Four of these hold up a parts washer, one under each corner, so we need 16,000 a year. Take the leg's outer vertical corner at floor level as datum. At the top, a bracket with two faces at right angles, 74 mm wide and spanning heights 660 to 700 mm, bolts inside the leg; each face has 6.6 mm holes 21 and 57 mm from the corner, 679 mm up. The tank's floor lies at 700 mm. Under it, 2.5 mm flanges turn outward from the bracket's faces, over the top of the leg; their bends start at 695 mm. A shelf's 25 mm deep edges also bolt inside, with one 6.6 mm hole per face, 39 mm from the corner and 314.5 mm up. All screws are M6. Each leg carries about 400 N down, and a quarter of an 80 N sideways push at 969 mm. It stands on wet workshop concrete.

An angle fits round both the bracket and the shelf's corner, and lets every screw go in from outside. At 16,000 a year it pays to blank it from 1.2 mm DC01 strip and form it in one V-die, then trim it, pierce the slots and powder coat it.

Each face is 78 mm wide. If the leg takes its 20 N of side push alone, the moment at the top bolts is 20 x 679 = 13.6 Nm, and the 1,400 mm³ that the slots leave of the angle sees about 10 MPa. Strength is no issue, but a face 65 times as wide as it is thick buckles and rattles easily. Two round ribs per face, 2.7 mm high, stiffen it; they are under three thicknesses deep and stay clear of the bolts.

The slots are 14 x 7 mm, long side level, to take up welding error in the tank. The bottom edges turn in 14 mm as feet. The leg ends at 694 mm, 6 mm below the tank and 1 mm below the bends of the bracket's flanges.

CAD program (FreeCAD, mm):

```python
"""Leg. Origin: the outer corner, on the floor."""

from math import cos, radians, sin

import FreeCAD as App
import Part
from FreeCAD import Vector

LEG_H, LEG_W, LEG_T, LEG_R, FOOT_W, FOOT_SLIT = 694, 78, 1.2, 2.5, 14, 2
RIB_AT, RIB_Z, RIB_L, RIB_ROOT, RIB_CROWN, RIB_SLOPE = (16, 61), 335, 550, 2.5, 7.5, 43
SLOT_L = 14
SLOT_W = 7
TOP_BOLTS, TOP_BOLT_Z, SHELF_BOLT, SHELF_BOLT_Z = (21, 57), 679, 39, 314.5
LEG_BOLTS = [(x, TOP_BOLT_Z) for x in TOP_BOLTS] + [(SHELF_BOLT, SHELF_BOLT_Z)]


def rib(depth):
    """A round rib that stands toward -y on the surface which lies this deep in the leg's sheet."""
    root, crown, slope = RIB_ROOT + depth, RIB_CROWN - depth, radians(RIB_SLOPE)
    half = (root + crown) * sin(slope)
    top = depth - (root + crown) * (1 - cos(slope))
    back = depth + LEG_T

    start = Vector(half, depth, 0)
    root_mid = Vector(half - root * sin(slope / 2), depth - root * (1 - cos(slope / 2)), 0)
    joint = Vector(half - root * sin(slope), depth - root * (1 - cos(slope)), 0)
    crown_mid = Vector(crown * sin(slope / 2), top + crown * (1 - cos(slope / 2)), 0)
    peak = Vector(0, top, 0)
    left_start, left_mid, left_joint = [Vector(-p.x, p.y, 0) for p in (start, root_mid, joint)]

    # the bar has the whole section, the round ends are turned from half of it
    section = Part.Wire([
        Part.Arc(start, root_mid, joint).toShape(),
        Part.Arc(joint, peak, left_joint).toShape(),
        Part.Arc(left_joint, left_mid, left_start).toShape(),
        *Part.makePolygon([left_start, Vector(-half, back, 0), Vector(half, back, 0), start]).Edges,
    ])
    half_section = Part.Wire([
        Part.Arc(start, root_mid, joint).toShape(),
        Part.Arc(joint, crown_mid, peak).toShape(),
        *Part.makePolygon([peak, Vector(0, back, 0), Vector(half, back, 0), start]).Edges,
    ])

    bar = Part.Face(section).extrude(Vector(0, 0, RIB_L)).translated(Vector(0, 0, -RIB_L / 2))
    end = Part.Face(half_section).revolve(Vector(0, 0, 0), Vector(0, -1, 0), 180)
    end = end.translated(Vector(0, 0, RIB_L / 2))
    return bar.multiFuse([end, end.rotated(Vector(0, 0, 0), Vector(0, 1, 0), 180)])


def leg_form(depth):
    """All that lies inside the surface which is this deep in the leg's sheet."""
    corner = Vector(depth, depth, depth)
    form = Part.makeBox(LEG_W - depth, LEG_W - depth, LEG_H - depth, corner)
    edges = [e for e in form.Edges if any(v.Point.isEqual(corner, 1e-6) for v in e.Vertexes)]
    form = form.makeFillet(LEG_R + LEG_T - depth, edges)
    bead = rib(depth)
    side_bead = bead.rotated(Vector(0, 0, 0), Vector(0, 0, 1), -90)
    beads = []
    for x in RIB_AT:
        beads.append(bead.translated(Vector(x, 0, RIB_Z)))
        beads.append(side_bead.translated(Vector(0, x, RIB_Z)))
    return form.multiFuse(beads)


def slot(x, z):
    """A level slot through the sheet at y = 0."""
    half, r = (SLOT_L - SLOT_W) / 2, SLOT_W / 2
    a, b = Vector(x - half, 0, z + r), Vector(x + half, 0, z + r)
    c, d = Vector(x + half, 0, z - r), Vector(x - half, 0, z - r)
    outline = Part.Wire([
        Part.LineSegment(a, b).toShape(),
        Part.Arc(b, Vector(x + half + r, 0, z), c).toShape(),
        Part.LineSegment(c, d).toShape(),
        Part.Arc(d, Vector(x - half - r, 0, z), a).toShape(),
    ])
    return Part.Face(outline).extrude(Vector(0, LEG_T, 0))


bend = LEG_R + LEG_T
toe = LEG_W - FOOT_W + bend
leg = leg_form(0).cut(leg_form(LEG_T))

# the feet are mitred at both ends
points = [(FOOT_W, FOOT_W), (toe, FOOT_W), (LEG_W, bend), (LEG_W, LEG_W), (bend, LEG_W), (FOOT_W, toe)]
outline = Part.makePolygon([Vector(x, y, 0) for x, y in points + points[:1]])
opening = Part.Face(outline).extrude(Vector(0, 0, bend))
slit = Part.makeBox(4 * FOOT_W, FOOT_SLIT, bend, Vector(-2 * FOOT_W, -FOOT_SLIT / 2, 0))
slit = slit.rotated(Vector(0, 0, 0), Vector(0, 0, 1), 45)
leg = leg.cut(opening).cut(slit)

# both sides of the leg have the same slots
for x, z in LEG_BOLTS:
    hole = slot(x, z)
    leg = leg.cut(hole).cut(hole.mirror(Vector(0, 0, 0), Vector(1, -1, 0)))

result = leg.removeSplitter()
Part.show(result)
```
